- Purpose: carry a small brushed motor's torque into the first wheel of a servo.
- Motor shaft: Ø0.8 with a flat 0.3 from its axis, ending at z=1.1; z=0 is the pinion's lower face. The motor's front bush ends at z=−0.25.
- Mating wheel: 54 teeth, module 0.2, 20°, shift −0.4, centres 6.3, z=0.25 to 0.95.
- A fixed roof lies at z=1.3.
- 4.2 mN·m at stall, up to 19,500 rpm, reversing constantly.
- Grease, −10 to 50 °C.
- 50,000 a year; the shop can't hob below module 0.3.

Sixty-three teeth fit the centres at module 0.2, and the wheel has 54, so nine are left. Nine teeth would be undercut as standard; shifting them outwards by 0.4 thickens their roots.

At that module the shop can't hob, so the pinion is metal injection moulded on a D-shaped pin, which forms the flatted bore in the same shot. The flat carries the torque through every reversal, and retaining compound fills the 0.02 of play on the diameter. Between bore and tooth root 0.31 of steel remains.

The tooth force is only 4.7 N (4.2 mN·m over 0.9 mm), but this is the fastest mesh, so the 16MnCr5 is case-hardened for wear.

It is 1.1 long against a 0.7 wheel, and overlaps it at both ends, so end float hardly shortens the contact. A chamfer at the lower bore mouth leads it onto the shaft; the upper tooth ends are chamfered too.

The part in CadQuery (millimetres):

```python
"""Motor pinion."""

from math import acos, cos, pi, radians, sin, sqrt, tan
import cadquery as cq

SLIP = 0.02


class Gear:
    def __init__(self, module, teeth, shift, tip_d, thinning, gap_first, z0, z1):
        self.module = module
        self.teeth = teeth
        self.shift = shift
        self.tip_d = tip_d
        self.thinning = thinning  # its share of the backlash
        self.gap_first = gap_first  # a gap, not a tooth, points to +x at mid travel
        self.z0 = z0  # underside and top of the teeth above the case bottom
        self.z1 = z1

    @property
    def root_d(self):
        return self.module * (self.teeth - 2 * DEDENDUM + 2 * self.shift)

    @property
    def face(self):
        return self.z1 - self.z0


PRESSURE_ANGLE = 20
DEDENDUM, ROOT_ROUND = 1.3, 0.3  # in modules: depth under the pitch line, height of the rounded root
MOTOR_PINION = Gear(0.2, 9, 0.4, 2.34, 0, False, 18.05, 19.15)
TOOTH_CHAMFER = 0.1
MOTOR_SHAFT_D = 0.8
MOTOR_SHAFT_FLAT = 0.3  # from the axis


def polar(r, angle):
    return r * cos(angle), r * sin(angle)


def mouth_of(body, end):
    """The edges of the bore in the lowest ("<Z") or highest (">Z") face."""
    return body.faces(end).val().innerWires()[0].Edges()


def flank(gear):
    """(radius, angle from the tooth's middle) up one involute flank."""
    alpha = radians(PRESSURE_ANGLE)
    pitch_r = gear.module * gear.teeth / 2
    thickness = gear.module * (pi / 2 + 2 * gear.shift * tan(alpha)) - gear.thinning

    def half_angle(r):
        roll = acos(min(pitch_r * cos(alpha) / r, 1))
        return thickness / (2 * pitch_r) + tan(alpha) - alpha - tan(roll) + roll

    foot_r = gear.root_d / 2 + ROOT_ROUND * gear.module
    return [(r, half_angle(r)) for r in (foot_r + (gear.tip_d / 2 - foot_r) * k / 6 for k in range(7))]


def teeth(gear, z):
    """The plan of a spur gear at height z."""
    points = flank(gear)
    (foot_r, foot_a), (tip_r, tip_a), step = points[0], points[-1], 2 * pi / gear.teeth
    plan = cq.Workplane("XY", origin=(0, 0, z))
    for a in ((k + gear.gap_first / 2) * step for k in range(gear.teeth)):
        plan = (
            plan.spline([polar(r, a - half) for r, half in points])
            .threePointArc(polar(tip_r, a), polar(tip_r, a + tip_a))
            .spline([polar(r, a + half) for r, half in reversed(points)])
            .threePointArc(polar(gear.root_d / 2, a + step / 2), polar(foot_r, a + step - foot_a))
        )
    return plan.close()


def section(points):
    """A half section through (radius, z) points, to be revolved about z."""
    return cq.Workplane("XZ").polyline(points).close()


def flatted(d, flat, z):
    """A D profile with its flat toward +x."""
    half_chord = sqrt((d / 2) ** 2 - flat**2)
    return (
        cq.Workplane("XY", origin=(0, 0, z))
        .moveTo(flat, -half_chord)
        .lineTo(flat, half_chord)
        .threePointArc((-d / 2, 0), (flat, -half_chord))
        .close()
    )


def pinion(gear, z):
    """Pinion teeth from z up, chamfered at the upper end."""
    tip_r, top = gear.tip_d / 2, z + gear.face
    bevel = section([
        (tip_r - TOOTH_CHAMFER, top),
        (tip_r + TOOTH_CHAMFER, top),
        (tip_r + TOOTH_CHAMFER, top - 2 * TOOTH_CHAMFER),
    ]).revolve(360, (0, 0, 0), (0, 1, 0))
    return teeth(gear, z).extrude(gear.face).cut(bevel)


bore = flatted(MOTOR_SHAFT_D + SLIP, MOTOR_SHAFT_FLAT + SLIP / 2, 0).extrude(MOTOR_PINION.face)
gear = pinion(MOTOR_PINION, 0).cut(bore)

result = gear.newObject(mouth_of(gear, "<Z")).chamfer(TOOTH_CHAMFER)
```
